The right eye of a toy frog turns at 27 rpm and, once a turn, winds the body 32 mm along a rack and lets it go at the same moment as its twin on the other side. Distances run outward from the middle plane. The shaft, 8 mm across at 5.4 mm, narrows from there by 0.6° a side to its end. It has flats with the same taper, 3.3 and 2.9 mm from its axis, between 12.7 and 16 mm, and takes a 2.9 mm screw in its end. The ABS rack has module 1 and 20°, its pitch line is 18 mm from the axis, and it spans 16.3 to 21.8 mm; below its full teeth only their outermost 1.1 mm remains, which the eye's teeth must miss. The body's eye socket has its floor at 12.3 mm; in it, 11 mm from the axis, a screw boss 7.8 mm across stands up to 13.3 mm, and its screw's 4.2 mm head up to 15.1 mm. Teeth carry 4 N in use, but a child may twist the eye with 0.49 N m. It should catch the eye as it turns. 60,000 a year.

Acetal slides well on the ABS rack and is tough enough for a thin drum, so drum and teeth are one moulding. Of the 36 teeth that module 1 gives on an 18 mm pitch radius, only eight are present; the bare rim lets the rack fly past. Most tips are at 18.8 mm radius. The first is cut to 18 mm to enter cleanly and the last to 17.5 mm to let go cleanly. The teeth end 20.1 mm out, 0.6 mm short of the web that remains on the rack.

The bore copies the two unequal flats, 0.02 mm a side tight. The eye therefore fits one way only and has no play, which times it with its twin. The screw pulls it home, with its head sunk 1.6 mm into the hub.

The drum is 33.5 mm across, equal to the teeth's root circle, and 8 mm deep. Its back is hollow up to 15.8 mm, which clears the screw head in the socket by 0.7 mm. Two spiral ribs in its 4 mm deep face show the turning.

The model, in CadQuery:

```python
"""Right eye wheel, the mirror image of the left one. The origin is on the eye axis in the frog's middle plane; the left eye lies toward +Z, the right one toward -Z."""

import math
import cadquery as cq

FINE_DRAFT = 0.6
PLAY = 0.2  # running clearance of moulded pieces
FIT = 0.1  # a side, between moulded pieces that locate each other
LEAD_IN = 0.3
SCREW_HEAD = 5.5
SCREW_HOLE = 3.1
MODULE, EYE_TEETH, PRESSURE, BACKLASH = 1, 36, 20, 0.25
SECTOR_TIPS = [17.5, 18.8, 18.8, 18.8, 18.8, 18.8, 18.8, 18]  # from the last tooth to the first, which are cut down to let the rack fall past and to enter cleanly
DRUM_D, DRUM_BACK, DRUM_FACE, DRUM_RIM, DRUM_DEPTH, DRUM_WEB = 33.5, 13.2, 21.2, 1.3, 4, 1.4
SPIRAL_START, SPIRAL_LEAD, SPIRAL_SWEEP, SPIRAL_PHASE, SPIRAL_RIB = 3, 10.8, 430, -9, 0.85
HUB_D, HUB_TOP, HUB_SEAT, HUB_BACK_D = 7.4, 22.2, 20.6, 10.6
RACK_W = 5.5
RACK_Z = 19.05
RACK_WEB = 1.1
SECTOR_FACE = RACK_Z + RACK_W / 2 - RACK_WEB - 3 * PLAY
SHAFT_D, SHAFT_SHOULDER, SHAFT_END = 8, 12.7, 16
KEY_FLATS, KEY_GRIP = (-3.3, 2.9), 0.02  # unequal, so that an eye fits one way only; its screw draws it tight on their taper, which times the two sectors
CLUTCH_FACE = -3.8
CLUTCH_WEB = 1.4
CLUTCH_LIFT = 0.8
COIL_FITTED = 7
COIL_SEAT = CLUTCH_FACE + CLUTCH_LIFT + CLUTCH_WEB
WASHER_Z = COIL_SEAT + COIL_FITTED


def tan(degrees):
    return math.tan(math.radians(degrees))


def polar(r, degrees):
    return r * math.cos(math.radians(degrees)), r * math.sin(math.radians(degrees))


def post(d, z0, z1, draft=FINE_DRAFT):
    """A round post or hole, d across at z0; it narrows toward z1, or widens if the draft is negative."""
    end = d / 2 - abs(z1 - z0) * tan(draft)
    return cq.Workplane("XZ").polyline([(0, z0), (d / 2, z0), (end, z1), (0, z1)]).close().revolve(360, (0, 0, 0), (0, 1, 0))


def tooth(module, teeth, backlash, tip):
    """One involute flank of the tooth that lies on +X: radius and half angle at its foot, its middle and its tip."""
    pitch, root = module * teeth / 2, module * (teeth / 2 - 1.25)
    base = pitch * math.cos(math.radians(PRESSURE))

    def involute(r):
        a = math.acos(min(1, base / r))
        return math.tan(a) - a

    start = max(base, root)
    half = (module * math.pi / 2 - backlash) / (2 * pitch) + involute(pitch)
    return root, [(r, math.degrees(half - involute(r))) for r in (start, (start + tip) / 2, tip)]


def shaft_r(z):
    """The eye shaft's radius at a distance from the middle plane: it has its full size at WASHER_Z, 5.4 mm out, and narrows toward its end."""
    return SHAFT_D / 2 - (z - WASHER_Z) * tan(FINE_DRAFT)


def flats(z0, z1, grow=0, draft=FINE_DRAFT):
    x0, x1 = KEY_FLATS[0] - grow, KEY_FLATS[1] + grow
    run = abs(z1 - z0) * tan(draft)
    return cq.Workplane("XZ").polyline([(x0, z0), (x1, z0), (x1 - run, z1), (x0 + run, z1)]).close().extrude(SHAFT_D, both=True)


def make_rib(floor):
    turns = [SPIRAL_SWEEP * k / 30 for k in range(31)]
    sections = []
    for z, wide in ((floor, SPIRAL_RIB + 2 * DRUM_DEPTH * tan(FINE_DRAFT)), (DRUM_FACE, SPIRAL_RIB)):
        inner, outer = [
            [polar(SPIRAL_START + SPIRAL_LEAD * a / 360 + off, SPIRAL_PHASE + SPIRAL_SWEEP - a) for a in turns]
            for off in (-wide / 2, wide / 2)
        ]
        outline = cq.Workplane("XY", origin=(0, 0, z)).spline(inner).lineTo(*outer[-1]).spline(outer[::-1]).close()
        sections.append(outline.val())
    core = cq.Workplane("XY", origin=(0, 0, floor)).circle((HUB_D - 0.8) / 2).extrude(DRUM_DEPTH)
    return cq.Workplane(obj=cq.Solid.makeLoft(sections, True)).cut(core)


def make_left_eye():
    """The middle of the sector and the bore's deeper flat lie on +X."""
    r, floor = DRUM_D / 2, DRUM_FACE - DRUM_DEPTH
    web, lean = floor - DRUM_WEB, (DRUM_FACE - DRUM_BACK) * tan(FINE_DRAFT)
    hub_end = SHAFT_SHOULDER + 0.1
    eye = (
        cq.Workplane("XZ")
        .polyline([
            (SCREW_HOLE / 2, hub_end), (HUB_BACK_D / 2, hub_end), (HUB_BACK_D / 2 + lean, web),
            (r - DRUM_RIM - lean, web), (r - DRUM_RIM, DRUM_BACK), (r, DRUM_BACK),
            (r - lean, DRUM_FACE), (r - DRUM_RIM, DRUM_FACE), (r - DRUM_RIM - lean, floor),
            (HUB_D / 2 + lean, floor), (HUB_D / 2, HUB_TOP),
            (SCREW_HEAD / 2 + 0.1, HUB_TOP), (SCREW_HEAD / 2 + 0.1, HUB_SEAT), (SCREW_HOLE / 2, HUB_SEAT),
        ])
        .close()
        .revolve(360, (0, 0, 0), (0, 1, 0))
        .cut(post(2 * (shaft_r(hub_end) + FIT), hub_end, SHAFT_END).intersect(flats(hub_end, SHAFT_END, -KEY_GRIP)))
        .cut(post(SHAFT_D + FIT, hub_end + LEAD_IN, hub_end, -45).intersect(flats(hub_end + LEAD_IN, hub_end, 0, -45)))
    )
    for k, tip in enumerate(SECTOR_TIPS):
        angle = (k - (len(SECTOR_TIPS) - 1) / 2) * 360 / EYE_TEETH
        root, side = tooth(MODULE, EYE_TEETH, BACKLASH / 2, tip)
        rise = [polar(d, angle - a) for d, a in side]
        fall = [polar(d, angle + a) for d, a in side[::-1]]
        eye = eye.union(
            cq.Workplane("XY", origin=(0, 0, DRUM_BACK))
            .moveTo(*polar(root - 0.5, angle - side[0][1]))
            .lineTo(*rise[0])
            .threePointArc(rise[1], rise[2])
            .threePointArc(polar(tip, angle), fall[0])
            .threePointArc(fall[1], fall[2])
            .lineTo(*polar(root - 0.5, angle + side[0][1]))
            .close()
            .extrude(SECTOR_FACE - DRUM_BACK)
        )
    rib = make_rib(floor)
    for turn in (0, 180):
        eye = eye.union(rib.rotate((0, 0, 0), (0, 0, 1), turn))
    return eye


left = make_left_eye()

result = left.mirror("XY")
```
